A 990 kg production machine stands on four levelling feet, each on a soft rubber mat 155 x 155 mm and 8 mm thick. This part lies between foot and mat and spreads the load, so that the foot does not sink in. The foot has a flat round base of 75 mm diameter, and its axis stands 22 mm off the mat's centre, toward one side. While the machine is being levelled, two diagonal feet may carry everything, about 5,000 N each. The foot simply rests on this part. The floor is wiped with alcohol. We need 480 a year.

The foot alone would press the rubber with 5,000 / 4,418 = 1.1 MPa. A 140 mm square plate brings the mean down to 0.26 MPa and leaves 7.5 mm of mat showing all round, so the edge never overhangs. The size also suits the offset. The load stays within the middle third of a square up to 140 / 6 = 23 mm from its centre, and 22 mm is inside that, so no edge lifts off the mat.

Four millimetres is thick enough. The plate overhangs the foot by 32.5 mm at the sides, where the pressure peaks near 0.5 MPa. That bends it with 264 N mm per mm of width, or 6 x 264 / 4² = 99 MPa, about half the yield of 304.

Stainless steel needs no coating that the foot would scrape off. The blank is laser-cut flat, with 2 mm corner radii. It must then be deburred all round on both faces, as the cut edge would otherwise hurt hands and score the mat. It needs no other work.

The part in FreeCAD (millimetres):

```python
"""Foot plate."""

import FreeCAD as App
import Part
from FreeCAD import Vector


def about(middle, size):
    return middle - size / 2, middle + size / 2


UP = Vector(0, 0, 1)
REAR = Vector(1, 0, 0)
LEFT = Vector(0, 1, 0)
AXES = {"X": REAR, "Y": LEFT, "Z": UP}
PAD = 155
PAD_H = 12


def block(x, y, z, r=0, axis="Z"):
    """A box between limits; r rounds the edges that run along axis."""
    spans = [sorted(x), sorted(y), sorted(z)]
    box = Part.makeBox(*(b - a for a, b in spans), Vector(*(a for a, b in spans)))
    if not r:
        return box
    edges = [e for e in box.Edges
             if e.tangentAt(e.FirstParameter).cross(AXES[axis]).Length < 1e-6]
    return box.makeFillet(r, edges)


part = block(about(0, PAD - 15), about(0, PAD - 15), (0, PAD_H - 8), r=2)

result = part
Part.show(result)
```
